- The washable inside of a delivery robot's goods bay, open to the front.
- Datum: robot's centre on the floor, front toward -y, mm.
- A tub 266 wide, 229 deep and 80 high stands in it, rear corners radius 72. Two 4 mm pegs under it, 4.5 long, at (±100, -47), drop into the floor and keep it in place. It holds 10 kg.
- A metal shelf at z 625 bears the floor from below.
- Room behind plane y -66: x ±147, y up to 176, z up to 886. Screw tips reach into it to y 172.5 at (±45), z 785, and the heads of the four screws above to z 883.8. Ahead of that plane: x ±155.
- M4 threads in plane y -66 at (±118), z 610 and (±60), z 899.
- A curved door slides down in front, over ±51 degrees, from radius 114 outward. Hard edges keep 25 from its inner lip, for fingers. A push on the door's edges needs backing.
- A snap-in lamp, hole 22, at (0, 10) in the ceiling. Screws above at (±104, -50) and (±101, 83) are driven through the bay.
- Yearly number: 2,000.

One moulding without seams is easy to wipe, and 2,000 a year pay for its mould. ABS at 3 mm is enough, because the shelf bears the payload.

The mouth is 284 × 252 and the depth 237. Sides narrow toward the rear by 1 degree each. The floor must stay level for the tub, so the ceiling leans 2 degrees and the piece lies tilted by 1 in the mould; floor and ceiling then both release. Rear corners of radius 75 follow the tub.

A flange at the mouth takes the upper screws, and two tabs below the floor take the lower ones.

The floor runs forward to radius 88, which leaves 26 to the door's lip for a finger, but only in the middle. Beyond x ±55 its hard edge lies at y -69. The ends of a lip of radius 114 come within 3 of that edge, and within 2 of any floor beside the door, where 25 is needed: a finger can be caught there. So the floor ends at y -69 beside the door too, but for a foot 5 wide that stiffens each cheek. The door's designer is asked to cut the lip back to y -95 beyond x ±63, which leaves 26 to the floor and 29 to the feet, and to fill the cut with soft rubber. The designer of the sill's rubber flap is asked to carry it over both open corners, 58 × 46 each, onto the feet. Until the door has its cut, the ends of its lip stay within 3 of the floor and can catch a finger, so the piece must not be made before the door's cut and the rubber in both places are settled. Cheeks at each side run on to 1 degree from the door's edges and back them.

Holes for the lamp, the pegs and a screwdriver are drilled afterwards.

CAD program (FreeCAD, mm):

```python
"""Bay liner. The bay's walls; they are drilled for the lamp, for the driver that reaches the cap's screws, and for the tray's pegs"""

import math
import FreeCAD as App
import Part
from FreeCAD import Vector

WALL = 3
DRAFT = 1
FAR = 600
CORNER_R = WALL / 2
DOOR_LIP_R = 114
DOOR_ANGLE = 51
SILL_Z = 628
SIDES = (1, -1)
CLEAR = {3: 3.4, 4: 4.5, 5: 5.5, 6: 6.6}
UPRIGHT = 20
UPRIGHT_X = 165
CROWN_Z = 886
BAY_FRONT, BAY_REAR, BAY_W, BAY_H, BAY_CORNER_R, PORCH_DEPTH = -69, 168, 284, 252, 75, 56
TRAY_PEGS = [(s * 100, -47) for s in SIDES]
PORCH_W, SILL_R = 2 * UPRIGHT_X - UPRIGHT - 2, DOOR_LIP_R - 26  # a finger's room between the hard sill and the door's lip, in the middle; at the sides the lip is to end at y -95
CHEEK_GAP = 1
CHEEK_FOOT = 5  # all that stays of the floor beside the door, clear of a finger at its lip
LINER_SCREWS = ((118, SILL_Z - 18), (60, CROWN_Z + 13))  # x, z
CAP_POSTS = ((104, -50, 25), (101, 83, 60))  # x, y, length of the standoff
LAMP_Y, LAMP_HOLE, ACCESS_D = 10, 22, 10
LINER_HOLES = [(0, LAMP_Y, LAMP_HOLE), *[(s * x, y, ACCESS_D) for x, y, _ in CAP_POSTS for s in SIDES]]


def paired(points):
    return [(s * x, y) for x, y in points for s in SIDES]


def tan(angle):
    return math.tan(math.radians(angle))


def polar(radius, angle):
    return radius * math.cos(math.radians(angle)), radius * math.sin(math.radians(angle))


def flat_sided(start, end):
    """The solid between two outlines with equally many corners; all its sides are flat."""
    sides = zip(start, start[1:] + start[:1], end[1:] + end[:1], end)
    faces = [Part.Face(Part.makePolygon([*corners, corners[0]])) for corners in (start, end, *sides)]
    return Part.makeSolid(Part.makeShell(faces))


def prism(points, height):
    """The upright prism on an outline in the ground plane."""
    corners = [Vector(x, y, 0) for x, y in points]
    return Part.Face(Part.makePolygon([*corners, corners[0]])).extrude(Vector(0, 0, height))


def bay_form(grow=0, past=0):
    """The bay: level floor, ceiling and sides drafted toward the opening."""
    depth = BAY_REAR + grow - BAY_FRONT
    outlines = []
    for y in (-past, depth):
        lean = 2 * y * tan(DRAFT)
        half, bottom = (BAY_W + 2 * grow - lean) / 2, SILL_Z - grow
        top = bottom + BAY_H + 2 * grow - lean
        outlines.append([Vector(x, BAY_FRONT + y, z) for x, z in ((-half, bottom), (half, bottom), (half, top), (-half, top))])
    form = flat_sided(*outlines)
    rear = [e for e in form.Edges if abs(e.CenterOfMass.y - BAY_REAR - grow) < 0.01 and abs(e.CenterOfMass.x) > 1]
    form = form.makeFillet(BAY_CORNER_R + grow, rear)
    return form.makeFillet(10 + grow, [e for e in form.Edges if e.BoundBox.ZLength < 20 and e.CenterOfMass.y > BAY_FRONT + 1])


def bay_porch():
    """Floor and cheeks run on, thinning, to the room that the door sweeps; the cheeks back its edges against a push, and beside it only their feet stay of the floor"""
    outlines = []
    for ahead_by, thinner in ((0, 0), (PORCH_DEPTH, 0.55)):
        inner, outer, top = PORCH_W / 2 - WALL + thinner, PORCH_W / 2 - thinner, SILL_Z + BAY_H - 10
        half = [(outer, SILL_Z - WALL + 2.8 * thinner), (outer, top), (inner, top), (inner, SILL_Z)]
        outlines.append([Vector(x, BAY_FRONT - ahead_by, z) for x, z in half + [(-x, z) for x, z in half[::-1]]])
    porch = flat_sided(*outlines)
    room = prism([(0, 0), polar(FAR, -90 - DOOR_ANGLE - CHEEK_GAP), polar(FAR, -90 + DOOR_ANGLE + CHEEK_GAP)], CROWN_Z)
    reach, lean = PORCH_W / 2 - WALL - CHEEK_FOOT, FAR * tan(DRAFT)
    room = room.fuse(prism([(reach, BAY_FRONT + 1), (-reach, BAY_FRONT + 1), (-reach - lean, BAY_FRONT - FAR), (reach + lean, BAY_FRONT - FAR)], CROWN_Z))
    room = room.removeSplitter().cut(Part.makeCylinder(SILL_R, CROWN_Z))
    return porch.cut(room).removeSplitter()


def liner_blank():
    flange_top = LINER_SCREWS[1][1] + 8
    flange = Part.makeBox(PORCH_W, WALL, flange_top, Vector(-PORCH_W / 2, BAY_FRONT, 0))
    for x, z in paired(LINER_SCREWS):
        flange = flange.cut(Part.makeCylinder(CLEAR[4] / 2, WALL, Vector(x, BAY_FRONT, z), Vector(0, 1, 0)))
    liner = bay_form(WALL).fuse(flange).removeSplitter()
    # the corner between the flange's back and the bay's walls, all around
    around = [e for e in liner.Edges
              if abs(e.CenterOfMass.y - BAY_FRONT - WALL) < 0.01 and SILL_Z - WALL - 1 < e.CenterOfMass.z < CROWN_Z]
    liner = liner.makeFillet(CORNER_R, around)

    # under the floor, two tabs are all that stays of the flange
    below = Part.makeBox(FAR, 3 * WALL, SILL_Z - WALL, Vector(-FAR / 2, BAY_FRONT - WALL, 0))
    for s in SIDES:
        x, z = s * LINER_SCREWS[0][0], LINER_SCREWS[0][1] + 6
        tab = Part.makeBox(30, 3 * WALL, 30, Vector(x - 15, BAY_FRONT - WALL, z - 15))
        below = below.cut(tab.makeFillet(5, [e for e in tab.Edges if e.Length < 29]))
    liner = liner.cut(below).removeSplitter()
    liner = liner.cut(bay_form(0, 5)).removeSplitter()
    liner = liner.fuse(bay_porch()).removeSplitter()

    # the cheeks' inner corners, at the flange and at their feet
    corners = [e for e in liner.Edges
               if e.Length > 2 * WALL
               and abs(abs(e.CenterOfMass.x) - (PORCH_W / 2 - WALL)) < 0.5
               and (abs(e.CenterOfMass.y - BAY_FRONT) < 0.01 or abs(e.CenterOfMass.z - SILL_Z) < 0.01)]
    return liner.makeFillet(CORNER_R, corners)


liner = liner_blank()
for x, y, d in LINER_HOLES:
    liner = liner.cut(Part.makeCylinder(d / 2, 20, Vector(x, y, CROWN_Z - 20)))
for x, y in TRAY_PEGS:
    liner = liner.cut(Part.makeCylinder(CLEAR[4] / 2, 4 * WALL, Vector(x, y, SILL_Z - 2 * WALL)))

result = liner
Part.show(result)
```
